A 7.5 kg battery sits in a tray that is open at the back. Two stops, 124 mm apart, must keep it from sliding out, and must come off with a screwdriver or key when it is changed. Design the stop.

Measure from the battery's rear face and from the chassis plate it stands over. The plate has one M4 thread for each stop, 19 mm behind that face. The face itself may lie a millimetre or so either way. The battery's underside is 3 above the plate and its lower edges are rounded by 4. Plugs stick out of it from 52 up. A fan begins 22 to one side of the thread.

Under full drive torque the battery pushes back with 31 N, shared by the two. 600 stops a year.

The load is small, about 16 N each, and the battery's position varies, so an adjustable angle suits better than a fixed stop. It is laser cut from 3 mm DC01 with one bend, and zinc plated.

The upright is 22 high. It meets the flat face above the battery's rounded edge and ends 30 mm below the plugs. The foot runs 30 mm back, away from the battery, where a key reaches the screw. Its slot is 4.5 × 8 and centred 19 behind the face, which gives 1.75 mm of adjustment each way: push the angle against the battery, then tighten.

At 20 mm wide it stays 12 mm from the fan. Even with the 16 N at the very top, the foot beside its slot sees only about 14 MPa.

The part in build123d (millimetres):

```python
"""Battery keeper."""

from build123d import *

CLEAR = {3: 3.4, 4: 4.5, 5: 5.5, 6: 6.6}
KEEPER = (20, 30, 22)
KEEPER_T = 3
KEEPER_SCREW = 19
KEEPER_SLOT = 8
KEEPER_LINE = [(-KEEPER[1], KEEPER_T / 2), (-KEEPER_T / 2, KEEPER_T / 2), (-KEEPER_T / 2, KEEPER[2])]


def folded(line, t):
    """Section of a strip folded along its middle line, with an inside radius of one thickness."""
    with BuildSketch() as s:
        with BuildLine():
            FilletPolyline(*line, radius=1.5 * t)
        trace(line_width=t)
    return s.sketch.clean()


with BuildPart() as p:
    extrude(Plane.YZ * folded(KEEPER_LINE, KEEPER_T), amount=KEEPER[0] / 2, both=True)
    with BuildSketch():
        with Locations((0, -KEEPER_SCREW)):
            SlotOverall(KEEPER_SLOT, CLEAR[4], rotation=90)
    extrude(amount=KEEPER_T, mode=Mode.SUBTRACT)

result = p.part
```
